- Turns a position sensor's shaft with a servo's output gear. Any play here becomes steering error.
- The gear's end face is the datum. It has a round-ended slot on its axis, 4.6 x 3.6 and 3 deep, with R0.5 round the floor.
- The sensor's shaft is 2 across, flatted to 1.5, with a 0.2 chamfer at its tip. It reaches 2.2 into the slot. Its flat faces one round end of the slot, the end on the side of the timing hole in the gear's wheel.
- The part is pushed into the gear on the bench. Gear and part then go down over the shaft unseen, with no more than a finger's push.
- Load: only the sensor's drag. Motion: 180 degrees, back and forth, at up to 74 rpm.
- Some grease, and heat from the motor nearby. 3,000 a year.

Zero play and a light push pull against each other, so small ribs do the fitting and the body itself stays loose. Acetal suits this: it gives without cracking, slides well and ignores grease. It is moulded, since such ribs would be awkward to cut.

The body is 4.4 x 3.4, 0.1 clear of the slot all round. Eight ribs of 0.3 radius stand 0.05 beyond the slot's wall, so they crush and hold the part in the gear. They taper over the last 0.4 to start easily. At 2.5 high, the part stops short of the rounded floor.

The hole is 2.2 across, with its flat exactly where the shaft's flat lies. Two ribs opposite press the shaft against that flat by only 0.02, which takes out the play and still yields to a finger. A funnel 2.6 across at the mouth finds the shaft when nobody can see it.

The body fits the slot either way round, and the wrong way sets the sensor 180 degrees out. So on the bench the hole's flat must go toward the gear's timing hole, and be looked at before the gear goes in.

The part in FreeCAD (millimetres):

```python
"""Sensor coupling."""

import math
import FreeCAD as App
import Part
from FreeCAD import Vector

POT_SHAFT_D = 2
POT_FLAT = 1.5
KEY_L = 4.6
KEY_W = 3.6
COUPLING_H, COUPLING_PLAY, FUNNEL_D = 2.5, 0.2, 2.6
RIB_R, RIB_TAPER, CRUSH, LIGHT_CRUSH = 0.3, 0.4, 0.05, 0.02  # ribs that take the play out of the sensor's drive
UP = Vector(0, 0, 1)


def polar(r, angle):
    return r * math.cos(angle), r * math.sin(angle)


def flatted(d, across, height):
    shaft = Part.makeCylinder(d / 2, height)
    return shaft.cut(Part.makeBox(d, 2 * d, height + 2, Vector(across - d / 2, -d, -1)))


def key_outline(play=0.0):
    r = (KEY_W - play) / 2
    x = (KEY_L - play) / 2 - r
    edges = [
        Part.LineSegment(Vector(-x, -r, 0), Vector(x, -r, 0)),
        Part.Arc(Vector(x, -r, 0), Vector(x + r, 0, 0), Vector(x, r, 0)),
        Part.LineSegment(Vector(x, r, 0), Vector(-x, r, 0)),
        Part.Arc(Vector(-x, r, 0), Vector(-x - r, 0, 0), Vector(-x, -r, 0)),
    ]
    return Part.Face(Part.Wire([e.toShape() for e in edges]))


def coupling_pin():
    """The hole for the sensor's shaft: a funnel, a flat, and two ribs that press the shaft lightly against the flat."""
    pin = flatted(POT_SHAFT_D + COUPLING_PLAY, POT_FLAT + COUPLING_PLAY / 2, COUPLING_H)
    for a in (135, 225):
        rib = Part.makeCylinder(RIB_R, COUPLING_H, Vector(POT_SHAFT_D / 2 - LIGHT_CRUSH + RIB_R, 0, 0))
        pin = pin.cut(rib.rotated(Vector(0, 0, 0), UP, a))
    return pin.fuse(Part.makeCone(FUNNEL_D / 2, 0, FUNNEL_D / 2)).removeSplitter()


coupling = key_outline(COUPLING_PLAY).extrude(Vector(0, 0, COUPLING_H))
end, reach = (KEY_L - KEY_W) / 2, KEY_W / 2 + CRUSH - RIB_R
rib = Part.makeCylinder(RIB_R, COUPLING_H - RIB_TAPER).fuse(
    Part.makeCone(RIB_R, RIB_R / 3, RIB_TAPER, Vector(0, 0, COUPLING_H - RIB_TAPER))
)
ribs = []
for side in (1, -1):
    # the seam of each rib lies inside the key
    turned = rib.rotated(Vector(0, 0, 0), UP, 180 if side > 0 else 0)
    for a in (-90, -30, 30, 90):
        u, v = polar(reach, math.radians(a))
        ribs.append(turned.translated(Vector(side * (end + u), v, 0)))
coupling = coupling.multiFuse(ribs).removeSplitter()
coupling = coupling.cut(coupling_pin()).removeSplitter()

result = coupling
Part.show(result)
```
